The upper circuit board of a servo motor's encoder lights the code disc and drives the signal lead. This task is its outline and drilling. Datum: motor axis; angles anticlockwise from the rear side of the encoder.

- Two 2.2 mm screws hold it at radius 13.2, 0° and 180°.
- An eight-way pin socket hangs below: 0.4 mm square tails, 1.27 mm pitch, centred at y −13.5.
- An LED below has 0.5 mm square leads 2.54 mm apart, centred at y −8.6.
- With the board fitted, a 3 mm driver must reach screws under it at radius 13.9, 45° and 210°, each of which may sit 5° either side.
- The shaft ends 1.6 mm below the board.
- The cover's wall is at 16.7 mm radius. At 270° a silicone cable bush stands out of it to 16.4 mm, and passes the board's edge as the cover slides on from the rear.
- Components need all the area they can get; 20,000 boards a year.

Area is what this board lacks, so it fills the cover: 32.4 mm across, which leaves about 0.5 mm to the wall and 0.2 mm to the soft bush. The shaft stops short of it, so the middle stays whole. FR4 of 1 mm is stiff enough between two screws.

The screws below must be turned with the board in place, so the edge has two open notches. Over 10° at radius 13.9 a screw moves 2.4 mm; with the 3 mm driver that makes 5.4 mm, and the notches are 5.6 mm wide. They reach in to radius 11.8, which clears the driver's inner side at 12.4.

Mounting holes are 2.4 mm. The pin socket's eight holes are 0.7 mm for tails that measure 0.57 mm across their corners, and the LED's two are 0.9 mm for 0.71 mm.

CAD program (build123d, mm):

```python
"""Encoder board."""

import math
from build123d import *

M2_HOLE = 2.4
ENCODER_TURN = 180  # the encoder sits half a turn round in the motor, and BASE_SCREW_ANGLES are the motor's
BASE_SCREW_R = 13.9
BASE_SCREW_ANGLES = (30, 225)
PILLAR_R = 13.2
PILLAR_ANGLES = (0, 180)
TRACK_R = 8.6
HEADER_R = 13.5
HEADER_PITCH = 1.27
HEADER_SIGNALS = ("W", "V", "U", "GND", "+5V", "A", "B", "Z")
HEADER_PINS = len(HEADER_SIGNALS)
RECEPTACLE_DRILL = 0.7
LED_PITCH = 2.54
LED_DRILL = 0.9
MAIN_BOARD_D = 32.4
MAIN_BOARD_T = 1
DRIVER_NOTCH = 5.6
DRIVER_NOTCH_R = 2.1


def polar(radius, angle):
    return radius * math.cos(math.radians(angle)), radius * math.sin(math.radians(angle))


def header_places():
    return [((k - (HEADER_PINS - 1) / 2) * HEADER_PITCH, -HEADER_R) for k in range(HEADER_PINS)]


def base_screw_angles():
    """As the encoder's own pieces are drawn."""
    return [(a - ENCODER_TURN) % 360 for a in BASE_SCREW_ANGLES]


with BuildPart() as board:
    with BuildSketch():
        Circle(MAIN_BOARD_D / 2)
        for a in base_screw_angles():  # a driver of 3 mm reaches the base's screws through these, over the whole phasing range
            with Locations(polar(BASE_SCREW_R - DRIVER_NOTCH_R + DRIVER_NOTCH, a)):
                RectangleRounded(2 * DRIVER_NOTCH, DRIVER_NOTCH, DRIVER_NOTCH_R, rotation=a, mode=Mode.SUBTRACT)
        with Locations(*[polar(PILLAR_R, a) for a in PILLAR_ANGLES]):
            Circle(M2_HOLE / 2, mode=Mode.SUBTRACT)
        with Locations(*header_places()):
            Circle(RECEPTACLE_DRILL / 2, mode=Mode.SUBTRACT)
        with Locations((-LED_PITCH / 2, -TRACK_R), (LED_PITCH / 2, -TRACK_R)):
            Circle(LED_DRILL / 2, mode=Mode.SUBTRACT)
    extrude(amount=MAIN_BOARD_T)

result = board.part
```
